The front corners of a stainless pan lead the way when a serving robot drives through a restaurant at up to 0.6 m/s. They need covers that spare people and furniture.

- Datum: the pan's corner, with its edges along two axes and the rim's top at zero.
- The rim is flat for 15 mm and turned down 5 mm deep at the edge, with a corner radius of 4 mm. The pan's wall begins 14 mm in from the edges.
- Edge trims, 1.2 mm thick, start 32 mm from the corner on both sides.
- A guest may lean on the corner with 100 N.
- Wiped daily. 400 a year, for left and right corners.

I make one shape for both corners: an L that is the same on either side of its diagonal. At 400 a year a mould is hard to justify, even though its halves could part along the diagonal and free the groove without a slide. Sintered nylon needs no mould, and it is tough enough for knocks. Left raw it is rough and porous and holds grease, so for the daily wiping I have the guards vapour-smoothed, which closes the pores.

Each arm is 32 mm long and meets its trim. The wall outside the rim is 2 mm, and the outer corner's 6 mm radius keeps that thickness round the pan's own 4 mm. A lip of 1.5 mm lies over the rim and reaches 5 mm inward. The groove is 5.4 mm high for the 5 mm edge. Sintering holds about 0.3 mm either way: a groove drawn 5.1 mm high could come out at 4.8 mm and wouldn't go on, while this one comes out at 5.1 mm or more. The groove only places the guard; glue between it and the rim holds it on.

Below the groove the section is solid, 7 mm wide and 7.1 mm deep. It covers the sheet's cut lower edge and gives a blunt face to whatever the corner meets, while staying 9 mm clear of the pan's wall. Left square, the long outer edges above and below that face would dig into a person or a chair, so I round them right round the corner, by 1.5 mm above and 3 mm below.

The model, in build123d:

```python
"""Corner guard, sintered and vapour-smoothed. The pan's corner lies at the origin, its edges along +x and +y, its rim's top on z = 0."""

from build123d import *

PAN_LIP = 5
GUARD = 32
GUARD_H = 14
PLAY = 0.4  # in the groove's height: sintering holds about 0.3 either way
ROUND_TOP, ROUND_BOTTOM = 1.5, 3  # long outer edges


def profile(points, plane=Plane.XZ, rounds=()):
    """A polygon; rounds lists (index of a corner, radius)."""
    with BuildSketch(plane) as sketch:
        Polygon(*points, align=None)
        for index, radius in rounds:
            fillet(sketch.vertices().sort_by_distance(Vector(points[index]))[0], radius)
    return sketch.sketch


reach = GUARD + 2
with BuildPart() as guard:
    extrude(profile([(-2, -2), (GUARD, -2), (GUARD, 5), (5, 5), (5, GUARD), (-2, GUARD)], Plane.XY.offset(1.5), [(0, 6), (3, 6)]), GUARD_H, dir=(0, 0, -1))
    for end, radius in ((-1, ROUND_TOP), (0, ROUND_BOTTOM)):  # the two longest edges are the outer ones, and the round runs on through the corner between them
        fillet(guard.edges().group_by(Axis.Z)[end].group_by(SortBy.LENGTH)[-1], radius)
    with BuildSketch():
        RectangleRounded(2 * reach, 2 * reach, 4, align=Align.MIN)
    extrude(amount=-PAN_LIP - PLAY, mode=Mode.SUBTRACT)

result = guard.part
```
